The job is to join a drone's landing leg to its skid. Both are carbon tubes, 16 mm outside. The skid runs straight through, fore and aft, and the leg meets it at a right angle, in the middle.

With the skid's axis as datum, the leg's end stops 10 mm above it. The skid's axis is 13 mm above the ground when it stands on its rubber feet, and nothing may touch the ground between them. The leg leans 20 degrees outward.

On a hard landing the ground pushes up with 84 N, at worst on one end of the skid, 165 mm from the leg. Tubes vary by about a tenth of a millimetre, and the joint must not work loose. It will meet grass, grit and cold down to -15 °C. Annual need: 300.

The hard case is 84 N at 165 mm, or 14 N m, trying to tip the skid against the leg. Long bores resist it: 38 mm on the skid and 33 mm on the leg, both 16.1 mm wide for glue. The walls beside the skid have about 1,180 mm³ in that direction, so they see 12 MPa, which PA12 bears well.

A gusset stiffens the back, which stays whole. The front has a 1 mm slit between two ears, and two M2.5 bolts close it on tube and glue, so the leg does not rely on the bond alone. Closing the slit fully would take 1 / π, or 0.32 mm, off the bore, which leaves 15.78 mm, so even a tube of 15.9 mm is gripped before the ears meet. A 0.5 mm slit would take off only 0.16 mm and stop at 15.94 mm, which leaves such a tube to the glue. Pockets hold the nuts. A 23 mm collar thickens the leg bore's mouth, where the tube levers hardest.

The skid barrel is 21 mm outside, so its underside stays about 2.5 mm off the ground. Printing in nylon powder forms crossing bores, slit and pockets together, and the material is tough enough for knocks.

CAD program (CadQuery, mm):

```python
"""Skid tee. The origin is on the skid's axis, in the middle. Z runs up along the leg, 20 degrees off upright, and the front is at -Y."""

import math
import cadquery as cq

M25_CLEAR = 2.9
M25_FLATS = 5
NUT_SINK = 2
TUBE_FIT = 0.1  # of a stock tube in its socket
PRINT_PLAY = 0.3
LEAD_IN = 0.3
LOWER_Z = 332.5
FOOT_D = 26
LEG_LEAN = 20
LEG_D = 16
LEG_L = 322
SKID_Z = FOOT_D / 2
LEG_RUN = (LOWER_Z - SKID_Z) / math.cos(math.radians(LEG_LEAN))
LEG_SEAT = -8
TEE_D, TEE_L, TEE_H, TEE_SLIT, EAR_T, EAR_R, COLLAR_D, COLLAR_H, GUSSET_H = 21, 38, 43, 1, 7.6, 4, 23, 9, 30
TEE_BOLTS = [(-14, 15), (-14, 35)]
TEE_SEAT = LEG_RUN + LEG_SEAT - LEG_L

ear, high = TEE_BOLTS[-1]
skid = cq.Workplane("XZ").circle(TEE_D / 2).extrude(TEE_L / 2, both=True)
leg = cq.Workplane("XY").circle((TEE_D - 0.4) / 2).extrude(TEE_H)
collar = cq.Workplane("XY").workplane(offset=TEE_H - COLLAR_H).circle(COLLAR_D / 2).extrude(COLLAR_H)
ears = (
    cq.Workplane("YZ")
    .moveTo(ear - EAR_R, 0)
    .lineTo(EAR_R - ear, 0)
    .lineTo(EAR_R - ear, TEE_D / 2)
    .lineTo(LEG_D / 2, GUSSET_H)
    .lineTo(0, high + EAR_R)
    .lineTo(ear, high + EAR_R)
    .tangentArcPoint((-EAR_R, -EAR_R))
    .close()
    .extrude(EAR_T / 2, both=True)
)
bosses = cq.Workplane("YZ").pushPoints(TEE_BOLTS).circle(EAR_R).extrude(-EAR_T / 2 - NUT_SINK)

# holds the nut
nuts = (
    cq.Workplane(cq.Plane((-EAR_T / 2, 0, 0), (0, 0, 1), (-1, 0, 0)))
    .pushPoints([(z, y) for y, z in TEE_BOLTS])
    .polygon(6, (M25_FLATS + PRINT_PLAY) / math.cos(math.radians(30)))
    .extrude(TEE_D)
)
bolts = cq.Workplane("YZ").pushPoints(TEE_BOLTS).circle(M25_CLEAR / 2).extrude(TEE_D, both=True)
# room for the head
heads = cq.Workplane("YZ").workplane(offset=EAR_T / 2).pushPoints(TEE_BOLTS).circle(3).extrude(TEE_D - EAR_T / 2)

skid_bore = cq.Workplane("XZ").circle((LEG_D + TUBE_FIT) / 2).extrude(TEE_L, both=True)
leg_bore = cq.Workplane("XY").workplane(offset=TEE_SEAT).circle((LEG_D + TUBE_FIT) / 2).extrude(TEE_H - TEE_SEAT)

# wide enough that the bolts squeeze a 15.9 mm tube and its epoxy before the ears meet; the back is whole
slit = cq.Workplane("XY").box(TEE_SLIT, TEE_L, TEE_H, centered=(True, False, False)).translate((0, -TEE_L, 0))

tee = (
    skid.union(leg)
    .union(collar)
    .union(ears)
    .union(bosses)
    .cut(nuts)
    .cut(bolts)
    .cut(heads)
    .cut(skid_bore)
    .cut(leg_bore)
)
# The lead-in chamfers of the bores
tee = tee.faces(">Z").edges(cq.selectors.RadiusNthSelector(0)).chamfer(LEAD_IN)
tee = tee.faces("<Y or >Y").edges(cq.selectors.RadiusNthSelector(0)).chamfer(LEAD_IN)

result = tee.cut(slit)
```
